- Holds the outer ring of a dry emergency bearing, which catches a pump's floating shaft if its magnets fail at 36,000 rpm. The ring must neither spin nor climb out, in any attitude.
- Datum: the flat top of the aluminium column in which the bearing sits; up is positive.
- Bearing: 52 mm outside, its top at +0.1 mm. The outer ring's face runs from 48.4 to 52 mm across; everything inside that must turn freely.
- Column top: flat from the 52 mm bearing bore out to 72 mm, solid enough there for small threads.
- Shaft through the middle: 39.7 mm across.
- Above: the spinning rotor's underside at +6 mm, flat out to 68 mm across, then sloping down at 45°. It can drop by 0.15 mm.
- The bearing takes the shaft sideways only, so no rotor weight bears on this part.
- Vacuum, nitrogen purge, possible traces of corrosive gas.
- Yearly need: 400.

With the rotor spinning 6 mm above the column, the retainer has to be a flat plate with nothing standing on it. It is a ring laser cut from 3.04 mm sheet, held by four countersunk M3 screws. Cap screws would not do: 0.1 + 3.04 + 3 mm of head reaches 6.14 mm and strikes the rotor. With flush heads 2.86 mm stays free above them, or 2.7 mm after a landing.

The 49 mm bore covers the outer ring by 1.5 mm and stops 0.3 mm short of the ball track. The bearing stands 0.1 mm proud, so the screws press the plate onto the bearing before it can touch the column.

The outside is 69 mm, inside the column's 72 mm flat and 1.7 mm clear of the rotor's slope. The screws sit on a 60 mm circle. That leaves 2.5 mm of column between an M3 thread and the bearing bore, and 1.1 mm of plate outside each countersink.

304 stainless resists the corrosive traces.

The part in FreeCAD (millimetres):

```python
"""Upper retainer. Its underside is at z = 0 here; in the pump it lies on the bearing, 0.1 mm above the column's top."""

import FreeCAD as App
import Part
from FreeCAD import Vector
import math

CLEAR = {3: 3.4, 4: 4.5, 5: 5.5, 8: 9}
COUNTERSINK = 6.8  # for M3
RETAINER_T = 3.04
UPPER_RETAINER = (49, 69, (60, 4, 45))


def circle_of(holes):
    diameter, count, start = holes
    angles = [math.radians(start + i * 360 / count) for i in range(count)]
    return [Vector(diameter / 2 * math.cos(a), diameter / 2 * math.sin(a), 0) for a in angles]


def retainer(inside, outside, holes):
    plate = Part.makeCylinder(outside / 2, RETAINER_T)
    plate = plate.cut(Part.makeCylinder(inside / 2, RETAINER_T))
    sink_depth = (COUNTERSINK - CLEAR[3]) / 2  # 90 degree countersink
    for p in circle_of(holes):
        hole = Part.makeCylinder(CLEAR[3] / 2, RETAINER_T, p)
        sink = Part.makeCone(CLEAR[3] / 2, COUNTERSINK / 2, sink_depth,
                             p + Vector(0, 0, RETAINER_T - sink_depth))
        plate = plate.cut(hole).cut(sink)
    return plate


result = retainer(*UPPER_RETAINER)
Part.show(result)
```
